The air and sensor connections of a ceiling-hung robot need a carrier under a frame bar, 60 a year, in dusty halls. From the middle of its top face (x along the bar, y across, z down, mm), M5 screws go up into the bar at ±45/±24 and an earth screw at 0/-24, while a U-shaped cover, 180 long and 92 wide inside, closes at z 92 with M4 screws from below at ±75/±7. The wall at x 90 takes M12 fittings at y/z 33/22, -27/24, -27/50 and -20/74, M4 screws for a regulator at 22/52 and 34/52 and for a switch at 0/26 and 0/46, and a gauge's M5 stem at 28/73; the regulator's knob, 20 across, comes down through the cover at x/y 76/28; the opposite wall takes an M32 conduit fitting at 0/47, and everything on it weighs well under 1 kg.

All connections lie on two end walls, so one strip can carry them: a top, two walls and two short tabs at the bottom. I cut it by laser from 2 mm 5052-H32, which bends without cracking, and powder-coat it. On the inside, a spot 12 mm across round the earth screw's hole is masked, since the coat would insulate the earth lug from the sheet. The load asks for nothing thicker.

The strip is 90.8 mm wide, 0.6 mm clear of the cover on each side. The cover forms the long sides, so with it off the fittings are open to both hands.

The tabs are 24 mm long and 30 mm wide, and carry clinch nuts in 5.4 mm holes for the cover's M4 screws. Between them 132 mm stay open, and a key reaches the M5 screws at x ±45 from below. The tabs are bent first, then the walls.

Holes for the M12 fittings are 12.6 mm and the conduit's is 32.6 mm, so the threads pass freely and lock nuts hold them.

CAD program (build123d, mm):

```python
"""Interface chassis. The origin is the middle of its top face; z points up here, so the brief's depths are negative."""

import math
from build123d import *

def sin(angle):
    return math.sin(math.radians(angle))


def cos(angle):
    return math.cos(math.radians(angle))


SIDES = (-1, 1)
CLEAR = {3: 3.4, 4: 4.5, 5: 5.5, 6: 6.6, 8: 9}
DRILL_POINT = 140
BOX_LENGTH = 180
BOX_WIDTH = 96
BOX_HEIGHT = 94
BOX_SHEET = 2
BOX_GAP = 0.6
BOX_SCREWS = [(a * 45, b * 24) for a in SIDES for b in SIDES]
BOX_TAB, BOX_NUTS, CLINCH_HOLE = (24, 30), [(a * 75, b * 7) for a in SIDES for b in SIDES], 5.4
KNOB_AT = (76, 28)
GAUGE_AT = (KNOB_AT[1], -73)
PANEL_PORTS, PANEL_THREAD = [(33, -22), (-27, -24), (-27, -50), (-20, -74)], 12  # air inlet, sensor socket, earth socket, spare
EARTH_SCREW = (0, -24)
REGULATOR_SCREWS, SWITCH_SCREWS = [(KNOB_AT[1] + s * 6, -52) for s in SIDES], [(0, z) for z in (-26, -46)]
CONDUIT = 32
CLIP_HEIGHT = 47


def facing(normal, points):
    return Locations(*[Plane(p, z_dir=normal) for p in points])


def half_section(points):
    """The section of a round piece about z, from (radius, z) corners."""
    with BuildSketch(Plane.XZ) as section:
        Polygon(*points, align=None)
    return section.sketch


class Bore(BasePartObject):
    """A hole down from its location: (diameter, depth) for each step, a lead-in at the mouth, and the drill's point if it is blind."""

    def __init__(self, *steps, lead=0, point=False):
        corners, top = [(0, 0)], 0
        for d, depth in steps:
            corners += [(d / 2 + lead, 0), (d / 2, -lead)] if lead and not top else [(d / 2, -top)]
            corners.append((d / 2, -depth))
            top = depth
        corners.append((0, -top - point * d / 2 * cos(DRILL_POINT / 2) / sin(DRILL_POINT / 2)))
        with BuildPart(mode=Mode.PRIVATE) as hole:
            revolve(half_section(corners), Axis.Z)
        super().__init__(hole.part, mode=Mode.SUBTRACT)


DOWN = (Align.CENTER, Align.CENTER, Align.MAX)
CHASSIS_WIDTH, CHASSIS_HEIGHT = BOX_WIDTH - 2 * BOX_SHEET - 2 * BOX_GAP, BOX_HEIGHT - BOX_SHEET
PANEL_HOLES = [(y, z, PANEL_THREAD + 0.6) for y, z in PANEL_PORTS] + [(y, z, CLEAR[4]) for y, z in REGULATOR_SCREWS + SWITCH_SCREWS] + [(*GAUGE_AT, CLEAR[5])]
GLAND_HOLE, TAB_SHOULDER = CONDUIT + 0.6, 2.5 * BOX_SHEET - CHASSIS_HEIGHT

with BuildPart() as chassis:
    with BuildSketch(Plane.XZ), Locations((0, -CHASSIS_HEIGHT / 2)):
        RectangleRounded(BOX_LENGTH, CHASSIS_HEIGHT, 2 * BOX_SHEET)
        RectangleRounded(BOX_LENGTH - 2 * BOX_SHEET, CHASSIS_HEIGHT - 2 * BOX_SHEET, BOX_SHEET, mode=Mode.SUBTRACT)
        Rectangle(BOX_LENGTH - 2 * BOX_TAB[0], CHASSIS_HEIGHT, align=(Align.CENTER, Align.MAX), mode=Mode.SUBTRACT)
    extrude(amount=CHASSIS_WIDTH / 2, both=True)
    with Locations(*[(0, s * (BOX_TAB[1] + BOX_WIDTH) / 2, TAB_SHOULDER) for s in SIDES]):
        Box(BOX_LENGTH, BOX_WIDTH, BOX_HEIGHT, align=DOWN, mode=Mode.SUBTRACT)
    with Locations(*BOX_SCREWS, EARTH_SCREW):
        Bore((CLEAR[5], BOX_SHEET))
    with facing((0, 0, -1), [(x, y, -CHASSIS_HEIGHT) for x, y in BOX_NUTS]):
        Bore((CLINCH_HOLE, BOX_SHEET))
    for y, z, d in PANEL_HOLES:
        with facing((1, 0, 0), [(BOX_LENGTH / 2, y, z)]):
            Bore((d, BOX_SHEET))
    with facing((-1, 0, 0), [(-BOX_LENGTH / 2, 0, -CLIP_HEIGHT)]):
        Bore((GLAND_HOLE, BOX_SHEET))

result = chassis.part
```
